This tube guides table tennis balls, 40.0 to 40.6 mm, between two throwing wheels, and rolls 90° each way with them. Datum: the shot line; x forward from the head's centre, y left, z up.

- Plain collars, 47.5 mm bore, carry it at x 0 to 10.7 and 64 to 71. A lip on the front one, at x 71.3, keeps it in.
- A gear ring with a 47.2 mm bore, beaded inside, slides on from behind to x 11 to 16.5; its two keyways, at z 0, are 4.05 wide and reach radius 24.9.
- The wheels, 46 x 18 mm, turn about axes along y at x 44, z ±42, and may move in 1 mm. They press the ball with about 13 N each.
- Their motor plate screws on at y 27, at x 34.5 and 53.5, z ±14. Beyond z ±24 it steps down to y 11, beside the wheels. The motors' screws are reached from the right.
- A 7 mm wide leaf spring, fixed at x 58, y -29, points backward and holds the next ball.
- The motors' leads are tied at x 24.5, y 55, and must never touch a tyre.

10,000 a year.

The tube is bearing, ball guide and wheel housing at once. Acetal slides against both collars and against the balls, so one moulding does it without bushes.

Outside it is 47 mm. The bore narrows from 42.6 to 41.4 mm at x 35, just before the tyres grip. There the largest ball has only 0.8 mm of play and meets both wheels centrally. From there it opens to 43.6 mm, so a spinning ball leaves freely. The two tapers let a slide leave from each end.

Guards 1.6 mm thick stand round the wheels with 1.2 mm of room and keep the leads off. They are open at the front and on the motors' side, and a screwdriver passes through their floors. Four bosses carry the motor plate.

A shoulder at x 16.5, a groove for the bead and two keys hold the gear. The spring gets a boss, a preloading pad and a window. A mast standing out to y 60 takes the tie for the leads.

CAD program (CadQuery, mm):

```python
"""Barrel."""

from math import radians, tan
import cadquery as cq

DRAFT = 1.0
RIB_DRAFT = 0.6
BOSS = 6.5
PILOT = 2.3
SMALL_BOSS = 5.2
SMALL_PILOT = 1.75
SPRING_Y = 29
SPRING_X = 58
BARREL, BARREL_REAR, BARREL_FRONT, GEAR_X, GEAR_W = 47, 1, 71, 11, 5.5
THROAT_BORE, THROAT_AT, MUZZLE_BORE = 41.4, 35, 43.6
WHEEL_X = 44
WHEEL_Z = 42
WHEEL_D = 46
GUARD_R, GUARD_T, GUARD_Y, GUARD_FRONT = WHEEL_D / 2 + 1.2, 1.6, 10.5, 63
CROWN_Y = 27
PLATE_SCREWS = [(x, z) for x in (9.5, -9.5) for z in (14, -14)]
MAST_X = 24.5
MAST_TOP = 60


def prism(plane, origin, w, h, length, draft, r=0):
    """A rectangle, its corners rounded by r, drawn out from the plane; with draft it narrows as it goes."""
    inset = length * tan(radians(draft))
    start = cq.Sketch().rect(w, h)
    end = cq.Sketch().rect(w - 2 * inset, h - 2 * inset)
    if r:
        start = start.vertices().fillet(r).reset()
        end = end.vertices().fillet(r - inset).reset()
    return cq.Workplane(plane, origin=origin).placeSketch(start, end.moved(cq.Location(cq.Vector(0, 0, length)))).loft()


def rod(at, way, d, length, draft=0):
    """A round post or hole; with draft it narrows as it goes."""
    at, way = cq.Vector(*at), cq.Vector(*way)
    if draft:
        solid = cq.Solid.makeCone(d / 2, d / 2 - length * tan(radians(draft)), length, at, way)
    else:
        solid = cq.Solid.makeCylinder(d / 2, length, at, way)
    return cq.Workplane(obj=solid)


def barrel_bore():
    """A funnel, then 42.6 narrowing to a throat that centres the ball; from where the tyres grip, it opens toward the muzzle."""
    return (
        cq.Workplane("XY")
        .polyline([
            (BARREL_REAR - 1, 0),
            (BARREL_REAR - 1, 22.4),
            (BARREL_REAR, 22.4),
            (BARREL_REAR + 3, 21.3),
            (THROAT_AT, THROAT_BORE / 2),
            (BARREL_FRONT, MUZZLE_BORE / 2),
            (BARREL_FRONT + 1, MUZZLE_BORE / 2),
            (BARREL_FRONT + 1, 0),
        ])
        .close()
        .revolve(360, (0, 0, 0), (1, 0, 0))
    )


def wheel_turned(s, points):
    """A profile of (radius, height) turned about a wheel's axis."""
    plane = cq.Plane((WHEEL_X, 0, s * WHEEL_Z), (0, 0, s), (-s, 0, 0))
    return cq.Workplane(plane).polyline(points).close().revolve(360, (0, 0, 0), (0, 1, 0))


def wheel_room(s):
    """The inside of a wheel's guard, and its window in the barrel."""
    return wheel_turned(s, [(0, -GUARD_Y), (GUARD_R, -GUARD_Y), (GUARD_R + 0.4, 25), (0, 25)])


def bead(r, play=0):
    """The bead in the ring gear's bore, or with play the barrel's groove for it."""
    x = GEAR_X + GEAR_W / 2
    return [(x - 0.7 - play, r), (x - 0.4 - play, r - 0.45), (x + 0.2 + play, r - 0.45), (x + 1.4 + play, r)]


r, stop = BARREL / 2, GEAR_X + GEAR_W
barrel = (
    cq.Workplane("XZ")
    .polyline([
        (BARREL_REAR, 0),
        (BARREL_REAR, r - 0.4),
        (BARREL_REAR + 0.6, r),
        *bead(r, 0.15),
        (stop, r),
        (stop, r + 1.4),
        (stop + 1.2, r + 1.4),
        (stop + 1.5, r),
        (BARREL_FRONT - 0.6, r),
        (BARREL_FRONT, r - 0.4),
        (BARREL_FRONT, 0),
    ])
    .close()
    .revolve(360, (0, 0, 0), (1, 0, 0))
)

# a ball spring's boss and the pad that preloads it
barrel = barrel.union(rod((SPRING_X, -SPRING_Y, 0), (0, 1, 0), SMALL_BOSS + 0.6, 6.8, -DRAFT))
barrel = barrel.union(prism("ZX", (SPRING_X - 12, -SPRING_Y - 0.2, 0), 6, 2, 6.1, -DRAFT))

# the ring gear's keys
barrel = barrel.union(cq.Workplane("YZ", origin=(GEAR_X, 0, 0)).rect(BARREL + 2.6, 4).extrude(GEAR_W))

for x, z in PLATE_SCREWS:
    barrel = barrel.union(rod((WHEEL_X + x, CROWN_Y, z), (0, -1, 0), BOSS - 0.3, 13, -RIB_DRAFT))

# the motors' leads are tied to this mast
barrel = barrel.union(prism("XZ", (MAST_X, MAST_TOP, 0), 2.4, 7, MAST_TOP - 22, -RIB_DRAFT))

outer, under = GUARD_R + GUARD_T, -GUARD_Y - GUARD_T
behind = (
    cq.Workplane("XY", origin=(0, 0, -80))
    .polyline([(0, -15), (GUARD_FRONT - 0.2, -15), (GUARD_FRONT, 0), (GUARD_FRONT - 0.2, 15), (0, 15)])
    .close()
    .extrude(160)
)
for s in (1, -1):  # guards keep the leads off the wheels; a driver reaches the motors' screws through their floors
    guard = wheel_turned(s, [(12, under), (outer - 0.05, under), (outer + 0.1, 0), (outer - 0.05, GUARD_Y), (12, GUARD_Y)])
    barrel = barrel.union(guard.intersect(behind))

barrel = barrel.cut(barrel_bore()).cut(wheel_room(1)).cut(wheel_room(-1))

# the spring's pilot hole and the window through which it reaches
barrel = barrel.cut(rod((SPRING_X, -SPRING_Y, 0), (0, 1, 0), SMALL_PILOT, 6.7))
barrel = barrel.cut(prism("ZX", (SPRING_X - 26.25, -SPRING_Y + 1.5, 0), 9, 23.5, 9, DRAFT, 1.5))

for x, z in PLATE_SCREWS:
    barrel = barrel.cut(rod((WHEEL_X + x, CROWN_Y, z), (0, -1, 0), PILOT, 8.1))

result = barrel
```
